An exhibit robot has a dark, glossy pane in its chest, round a small blue light bar. Design the pane. Datum: the pocket's middle, with x across and y up.

- The pocket in the chest is flat and 3 mm deep, and the pane is glued into it. Its corners lie at (±32.1, −50.3), (±54.3, −29.1), (±54.3, 9.1) and (±19.1, 50.3).
- The light bar is a separate piece, 32 × 9 × 3 mm with 2 mm corners, centred at (0, 13). It lies in the same pocket, flush with the pane. Its light comes through a window of 29 × 7 mm in the pocket's floor, centred behind it; the rest of the floor is closed.
- No light may show except through the bar.
- It is seen from close by and wiped clean, and bears no load.
- Indoors. Only 20 a year, so no tooling.

A gloss face without polishing or paint points to sheet acrylic. I take it opaque black and 3 mm thick, so it fills the pocket and lies flush with the light bar. The laser cuts outline and opening in one go, with no tool, and leaves clean edges. Nothing is bent.

The outline is 108 × 100 mm with eight corners, 0.3 mm inside the pocket all round. That takes up paint and scatter in the chest's shell. The corners are rounded by 1 mm.

Round the light bar the fit is closer, because the bar's sides glow too, and would show in a wider gap. The opening is 32.2 × 9.2 mm with 2.1 mm corners, which leaves 0.1 mm on each side. The bar overlaps the window behind it by 1.5 mm at its ends and 1 mm above and below, so no light from behind gets past it into this gap.

The part in build123d (millimetres):

```python
"""Display."""

from build123d import *

Z = Vector(0, 0, 1)


def mirrored(half):
    """A whole outline from its half at +x."""
    return list(half) + [(-x, z) for x, z in reversed(half) if x]


def plate(points, thickness, radius):
    with BuildSketch() as flat:
        Polygon(*points, align=None)
        fillet(flat.vertices(), radius)
    extrude(flat.sketch, thickness, dir=Z)


DISPLAY_OUTLINE, DISPLAY_T = mirrored([(32, -50), (54, -29), (54, 9), (19, 50)]), 3
LIGHT_BAR, LIGHT_AT = (32, 9), 13

with BuildPart() as pane:
    plate(DISPLAY_OUTLINE, DISPLAY_T, 1)
    with BuildSketch():
        with Locations((0, LIGHT_AT)):
            RectangleRounded(LIGHT_BAR[0] + 0.2, LIGHT_BAR[1] + 0.2, 2.1)
    extrude(amount=DISPLAY_T, mode=Mode.SUBTRACT)

result = pane.part
```
